A post is wanted that holds a side panel away from the frame of a combat robot. Four carry each panel, eight in the robot.

From the outer face of the frame rail, taken as zero, the panel's inner face must stand at 61 mm. An M4 x 20 countersunk screw comes through the 10 mm rail from behind. An M4 x 12 screw comes through the panel and has 3.5 mm of plastic under its head.

On some posts a plastic tube of 11 mm bore and 60 mm length turns freely and guides a slack chain. The post has to pass through it with play.

An opponent may push the panel sideways or inward with 265 N, shared by its four posts. The panel is removed often, so the threads must survive that. Mass is tight.

Plain 10 mm round bar leaves 0.5 mm all round inside the 11 mm tube, so the bar's own surface can serve and only the ends need work. They are faced to 61 mm, which leaves the tube 1 mm of end play, and chamfered 0.5 mm.

Each end has an M4 thread 12.5 mm deep. The screw from the rail enters 10 mm and the panel's screw 8.5 mm, so neither bottoms. That is over two diameters of thread in 6061, enough for repeated use.

Pushed sideways, one post takes 66 N at 61 mm, or 4 N m. The bar with its thread bored out has a section modulus of 96 mm³, so it sees about 42 MPa. Steel would add mass for nothing. An inward push gives only a few MPa.

The part in build123d (millimetres):

```python
"""Standoff."""

import math
from build123d import *

PITCH = {3: 0.5, 4: 0.7, 5: 0.8, 6: 1.0, 8: 1.25}
LEAD_IN = 0.5
RAIL_T = 10
OUTER_X = 127
FRAME_X = OUTER_X + RAIL_T
SIDE_X = 198
STANDOFF_D, STANDOFF_THREAD = 10, 12.5
LOW = (Align.CENTER, Align.CENTER, Align.MIN)


def facing(origin, out, x_dir=None):
    """A place whose z points out of a face."""
    return Plane(origin=origin, x_dir=x_dir, z_dir=out).location


def turned(outline):
    """A solid of revolution about z from (radius, z) corners."""
    with BuildPart() as solid:
        with BuildSketch(Plane.XZ):
            with BuildLine():
                Polyline(outline, close=True)
            make_face()
        revolve(axis=Axis.Z)
    return solid.part


def tapped_hole(d, depth):
    """A blind thread, with its tap drill three pitches deeper."""
    core, bottom = round(d - PITCH[d], 1) / 2, depth + 3 * PITCH[d]
    return turned([(0, 0), (d / 2, 0), (d / 2, -depth), (core, -depth), (core, -bottom), (0, -bottom - core * math.tan(math.radians(31)))])


r, length = STANDOFF_D / 2, SIDE_X - FRAME_X
with BuildPart() as post:
    Cylinder(r, length, align=LOW)
    chamfer(post.edges().filter_by(GeomType.CIRCLE), LEAD_IN)
    with Locations(facing((0, 0, length), (0, 0, 1)), facing((0, 0, 0), (0, 0, -1))):
        add(tapped_hole(4, STANDOFF_THREAD), mode=Mode.SUBTRACT)

result = post.part
```
